- A brake's lead, 4 mm across, leaves its steel body through a hole. This part seals and protects it there.
- Datum: outside of the body, a cylinder of 78 mm diameter, at the hole's centre.
- Hole: 6 mm, radial, through a wall 2 mm thick at the hole's top and bottom and 3.2 mm at its sides, since the pocket behind has a round end.
- Behind the wall: a pocket 8 mm wide, later filled with liquid resin, which must not run out along the lead.
- Outside: the part may stand out up to 4 mm.
- Pull on the lead is taken elsewhere, but the lead may bend to any side.
- Wood dust, chips and some oil; up to 100 C.
- It is pushed in from outside, before the lead is threaded through.
- 20,000 a year.

Nitrile rubber stands oil and can be squeezed through the hole, and compression moulding makes the whole shape in one step, parted under the flange.

The neck is 6.5 mm in a 6 mm hole. That squeeze presses it on the steel and closes its 4 mm bore on the lead, so one fit seals both against dust and resin.

Behind the wall a barb of 7.2 mm holds the grommet in. The neck is 2.2 mm long, so the barb snaps out at the top and bottom, where the wall is 2 mm; at the thicker sides it stays squeezed in the hole. Its end is chamfered to start it in the hole, and the resin later locks it.

The outer flange is 9 mm wide and 2.2 thick. Over that width the cylinder falls away by only 0.26 mm, which soft rubber follows. The outer edges are rounded, so a bent lead does not lie on a corner.

The part in FreeCAD (millimetres):

```python
"""Grommet."""

import FreeCAD as App
import Part
from FreeCAD import Vector

LEAD_IN = 0.4
BRAKE_CABLE_D = 4
GROMMET_D = 9
GROMMET_T = 2.2
GROMMET_HOLE_D, GROMMET_NECK, GROMMET_GRIP, BARB_D, BARB_H = 6, 2.2, 0.5, 7.2, 1.2

bottom = -GROMMET_NECK - BARB_H

flange = Part.makeCylinder(GROMMET_D / 2, GROMMET_T)
neck = Part.makeCylinder((GROMMET_HOLE_D + GROMMET_GRIP) / 2, GROMMET_NECK, Vector(0, 0, -GROMMET_NECK))
barb = Part.makeCylinder(BARB_D / 2, BARB_H, Vector(0, 0, bottom))
grommet = flange.fuse(neck).fuse(barb).removeSplitter()

bottom_edges = [e for e in grommet.Edges if abs(e.CenterOfMass.z - bottom) < 1e-3]
grommet = grommet.makeChamfer(2 * LEAD_IN, bottom_edges)

hole = Part.makeCylinder(BRAKE_CABLE_D / 2, GROMMET_T - bottom + 2, Vector(0, 0, bottom - 1))
grommet = grommet.cut(hole)

top_edges = [e for e in grommet.Edges if abs(e.CenterOfMass.z - GROMMET_T) < 1e-3]
grommet = grommet.makeFillet(1, top_edges)

result = grommet
Part.show(result)
```
